- Holds an air cylinder that lowers two suction cups onto a board, so that a moving gantry can drag the board along.
- Datum: the cylinder's front (lower) face; heights upward from it.
- Carried by: the end of a horizontal steel arm, 50 mm wide, from 324.5 to 404.5 mm up. A sheet cover lies on the arm's top.
- Cylinder: 112 wide, 48 thick, 148 mm long. Four M6 x 60 screws pass through it, 42 mm apart, at 21 and 69 mm height.
- Loads: the cylinder pushes with 480 N. The two cups hold with 170 N each, and at a friction of 0.5 slip at about 410 N sideways, acting 153 mm below the datum.
- Dusty hall, two shifts.
- 240 a year.

The cylinder hangs well below its arm, so this is a flat plate standing on end, welded to the arm and tapped for the cylinder.

Thickness comes from two things. The screws stand 12 mm out of the cylinder, so 12.7 mm plate gives them a thread twice their diameter without poking through. And 410 N at 478 mm below the arm's underside is 196 N m, to which the push, 30 mm off the plate's middle, adds 15 N m; over 100 x 12.7²/6 = 2690 mm³ that is 78 N/mm². The plate gives a little under drag, which does no harm to a board that is only being pulled.

It is 100 mm wide, 6 mm inside the cylinder's edge on each side. At 400.5 mm high, it starts level with the cylinder's front and ends 4 mm under the arm's top, so the weld there stays clear of the cover. Laser-cut S235, tapped in a jig, painted with the beam.

The model, in CadQuery:

```python
"""Cup hanger."""

import cadquery as cq

T1 = 1.52
T8 = 7.94
T13 = 12.7

LARGE = dict(width=112, plate=12, gap=10, screw_pitch=42, screw=6)  # guided air cylinders
DROP_STROKE = 110
CYLINDER_ROWS = (21, 69)
BED_TOP = 870
TABLE_EDGE = (50, 40, 5)
DECK_Z, GRID_T, BOARD_T = BED_TOP + TABLE_EDGE[1], 32, 18
GRID_Z = DECK_Z + T8
TABLE_Z = GRID_Z + GRID_T + BOARD_T
SKIMMED_Z = TABLE_Z - BOARD_T / 2  # the table's spoilboard is skimmed down to half its thickness
REAR_Z = (1335, 1545)
CUP_H = 28
CUP_BAR = (40, 20)
RAISED_Z = SKIMMED_Z + DROP_STROKE  # the cups' lips when they are up
CUP_CYLINDER_Z = RAISED_Z + CUP_H + CUP_BAR[1] + LARGE["plate"] + LARGE["gap"]


def cylinder_screws(size, rows=CYLINDER_ROWS):
    return [(x, y) for y in rows for x in (-size["screw_pitch"] / 2, size["screw_pitch"] / 2)]


def make_cup_hanger():
    """Drawn lying down: y is the height from the cylinder's front, the cylinder sits against z = 0, and the arm is on the other face."""
    high = REAR_Z[1] - T1 - 4 - CUP_CYLINDER_Z
    return (
        cq.Workplane("XY")
        .box(LARGE["width"] - 12, high, T13, centered=(True, False, False))
        .edges("|Z")
        .fillet(6)
        .cut(cq.Workplane("XY").pushPoints(cylinder_screws(LARGE)).circle(LARGE["screw"] / 2).extrude(T13))
    )


result = make_cup_hanger()
```
